Inside a cart's flat control box, a 6.4 kg battery, 197 mm long, 183 mm wide and 131 mm high, lies on the floor and is slid in lengthwise by hand; this part must keep it down, centred and stopped at its inner end, against which a door cushion pushes it with 50 N. Slick foam strips 6 mm thick, squeezed by 0.5 mm, fill the gaps above and beside it. Measured from the battery, the box's lid is 142 mm above the floor, the nearest wall 121 mm from the centre line, other equipment 8.5 mm beyond the inner end, and a plug sticks out 28 mm from one side within 55 mm of the outer end. One is needed per cart, 100 a year.

One bent sheet does all three jobs: a bridge over the battery with a tongue turned down at its inner end. I use 1.9 mm 5052-H32, which bends well and needs no paint inside the box.

The bridge stands 5.5 mm clear above and on both sides, so the 6 mm foam is squeezed by 0.5 mm. It is 120 mm long and starts 75 mm from the battery's outer end, clear of the plug. Its top is 138.4 mm above the floor, under the 142 mm lid. Feet 20 mm wide end 118 mm from the centre line and have four 6.4 mm holes for pressed-in M5 nuts, so screws come from below.

The tongue is 120 mm wide and reaches 40 mm down. Its bend lies just past the ends of the side walls, so they don't get in its way. Even with the 50 N at its tip, it sees 50 x 39/72 = 27 MPa.

The part in build123d (millimetres):

```python
"""Battery holder: z = 0 is the box's floor, y = 0 the battery's centre line and x = 0 the middle of the bridge; the battery's inner end is at x = 62."""

from build123d import *

SHEET, BEND_R = 1.9, 2
BATTERY = (197, 183, 131)
BATTERY_PLAY = 5.5
HOLDER_W, HOLDER_FOOT, HOLDER_STOP, HOLDER_SCREWS = 120, 20, 40, (90, 220)
Z = Vector(0, 0, 1)
BOTH = (1, -1)


def outline(points, plane=Plane.XZ):
    """A closed outline; a corner (u, v, radius) is rounded."""
    with BuildSketch() as flat:
        with BuildLine():
            Polyline(*[p[:2] for p in points], close=True)
        make_face()
        for u, v, radius in (p for p in points if len(p) == 3):
            fillet(flat.vertices().sort_by_distance((u, v, 0))[0], radius)
    return plane * flat.sketch


def bent(line, plane, t=SHEET, radii=BEND_R):
    """The section of a bent sheet whose middle runs along line."""
    line = [Vector(*p) for p in line]
    ways = [(b - a).normalized() for a, b in zip(line, line[1:])]
    radii = radii if isinstance(radii, tuple) else (radii,) * len(line)
    sides = []
    for side in BOTH:
        normals = [Z.cross(way) * side for way in ways]
        points = [tuple(line[0] + normals[0] * t / 2)[:2]]
        for k, (a, b) in enumerate(zip(normals, normals[1:])):
            corner = line[k + 1] + (a + b) * (t / 2 / (1 + a.dot(b)))
            points.append((corner.X, corner.Y, radii[k] + t * (a.dot(ways[k + 1]) < 0)))
        sides.append([*points, tuple(line[-1] + normals[-1] * t / 2)[:2]])
    return outline(sides[0] + sides[1][::-1], plane)


side, top = (BATTERY[1] + SHEET) / 2 + BATTERY_PLAY, BATTERY[2] + BATTERY_PLAY + SHEET / 2
foot, stop = side + HOLDER_FOOT, HOLDER_W / 2 + BEND_R + SHEET / 2
with BuildPart() as holder:
    extrude(bent([(-foot, SHEET / 2), (-side, SHEET / 2), (-side, top), (side, top), (side, SHEET / 2), (foot, SHEET / 2)], Plane.YZ), HOLDER_W / 2, both=True)
    extrude(bent([(0, top), (stop, top), (stop, top - HOLDER_STOP)], Plane.XZ), HOLDER_W / 2, both=True)
    with GridLocations(*HOLDER_SCREWS, 2, 2):
        Hole(6.4 / 2)  # clinch nuts M5

result = holder.part
```
